- Stiffens the joint between a machine's upright column and its foot plate; one stands on each diagonal.
- Column: steel tube of 194 mm outside diameter, welded to the plate all round.
- Foot plate: 800 mm square, with bolts at 495 mm radius on the same diagonals.
- Fork pockets run past on both sides, 235 mm from the column's axis, from 25 mm above the plate upward.
- Bending at the foot is about 15 kNm and can come from any direction.
- A safety chain with a ring of 6 mm wire hangs from one of the four, near its top.
- 600 a year, all alike.

The fork pockets set the reach. On the diagonal, a 12.7 mm plate could go out to about 326 mm before it met them, so this one ends at 310 mm radius. It rises 305 mm along the tube and tapers from a toe 15 mm high to 45 mm of width at the top.

If one opposite pair took the whole 15 kNm, each foot would carry 15 / 0.42 = 36 kN. Over 201 x 12.7 mm that is a mean of 14 MPa. Structural steel S355, laser-cut, has ample reserve.

The inner corner is cut off by 12 mm, so the gusset clears the weld round the column's foot. A 16 mm eye near the top takes the chain's ring. All four have it, which keeps them one part.

CAD program (CadQuery, mm):

```python
"""Gusset, drawn lying flat: x runs out from the column's axis, y up from the foot plate's top."""

import cadquery as cq

T13 = 12.7
COLUMN_D = 194
GUSSET_R, GUSSET_H, GUSSET_TOP_R, GUSSET_EYE = 310, 305, 142, (122, 280)

r = COLUMN_D / 2
result = (
    cq.Workplane("XY")
    .polyline([(r + 12, 0), (GUSSET_R, 0), (GUSSET_R, 15), (GUSSET_TOP_R, GUSSET_H), (r, GUSSET_H), (r, 12)])
    .close()
    .extrude(T13)
    .edges(cq.selectors.NearestToPointSelector((GUSSET_TOP_R, GUSSET_H, T13 / 2)))
    .fillet(15)
    .faces(">Z")
    .workplane(origin=(*GUSSET_EYE, T13))
    .hole(16)
)
```
